In a carton machine this shaft turns a small plate through 90° and back, up to 20 times a minute, to push a flat sleeve square. Positions run along the axis from the carton's bottom crease.

- Bearings: two flanged bushes, bore 10, in lugs centred on 20 and 228. Their flange faces look at each other from 27 and 221, and must locate the shaft endways.
- Lever: 12 wide, bore 10, centred on 5, with a 4 mm cross hole. Seen from the lever's end with the plate on top, this hole runs at 45°, from upper left to lower right. A cylinder pushes it with 188 N on up to 35.4 mm.
- Plate: 4 thick, from 30 to 120, M4 screws at 40, 75 and 110. Its outer face must lie 10 from the axis.
- Suction cups pass 12 from the axis. The bar that carries them rises under the shaft, to 9 below the axis.
- Dry, with paper dust; no lubrication.
- 60 a year.

The bushes want smooth 10 mm journals and the plate wants a firm seat, so I turn a stepped shaft from 304: 16 mm in the middle, 9.98 at both ends, 237 long.

The shoulders stand at 27.1 and 220.9. That leaves 0.1 mm to each flange, and no collars are needed. The 8 mm radius clears the cups by 4, but their bar by only 1, so the shaft can't grow thicker here.

A flat milled 6 mm from the axis, from 29 to 121, puts the outer face of the 4 mm plate at 10. Three M4 threads go through from it.

The lever's torque is 188 × 35.4 = 6.7 N m. A 4 mm cross pin carries it, since a set screw could slip under reversing load. The pierced journal is the weakest section, at about 51 MPa before the notch effect. The pin shears at about 53 MPa on each of its two planes.

CAD program (CadQuery, mm):

```python
"""Squaring shaft. Along z, from the datum; the plate lies on the flat toward +x."""

import cadquery as cq

LEVER_T = 12
SQUARING_PIN = cq.Vector(1, -1, 0).normalized()
SQUARING_D = 16
HINGE = 10  # from the axis to the plate's outer face
SQUARING_LUGS, SQUARING_PLATE, SQUARING_BOLTS, SQUARING_T = (20, 228), (30, 120, -44, -3), (40, 75, 110), 4
SQUARING_LEVER = SQUARING_LUGS[0] - LEVER_T - 3
PRESS = 0.03
END_PLAY = 0.1

LUG_PITCH = LEVER_T + 1 + END_PLAY  # a lug's width (that of the lever), its bush's flange and the end play; less half a lug, it places the shoulders

start, end = SQUARING_LEVER - LEVER_T / 2 - 1, SQUARING_LUGS[1] + LEVER_T / 2 + 1
left, right = SQUARING_LUGS[0] + LUG_PITCH - LEVER_T / 2, SQUARING_LUGS[1] - LUG_PITCH + LEVER_T / 2
flat, r, big = HINGE - SQUARING_T, 4.99, SQUARING_D / 2

shaft = (
    cq.Workplane("XZ")
    .polyline([
        (0, start), (r - 0.5, start), (r, start + 0.5), (r, left), (big, left),
        (big, right), (r, right), (r, end - 0.5), (r - 0.5, end), (0, end),
    ])
    .close()
    .revolve(360, (0, 0), (0, 1))
)

plate_seat = cq.Workplane("XY", origin=(flat, 0, SQUARING_PLATE[0] - 1)).box(
    SQUARING_T, SQUARING_D, SQUARING_PLATE[1] - SQUARING_PLATE[0] + 2, centered=(False, True, False)
)
bolt_holes = (
    cq.Workplane("YZ")
    .pushPoints([(0, u) for u in SQUARING_BOLTS])
    .circle(4 / 2)
    .extrude(SQUARING_D, both=True)
)
pin_hole = (
    cq.Workplane(cq.Plane(origin=(0, 0, SQUARING_LEVER), xDir=(0, 0, 1), normal=SQUARING_PIN))
    .circle((4 - PRESS) / 2)
    .extrude(6, both=True)
)

result = shaft.cut(plate_seat).cut(bolt_holes).cut(pin_hole)
```
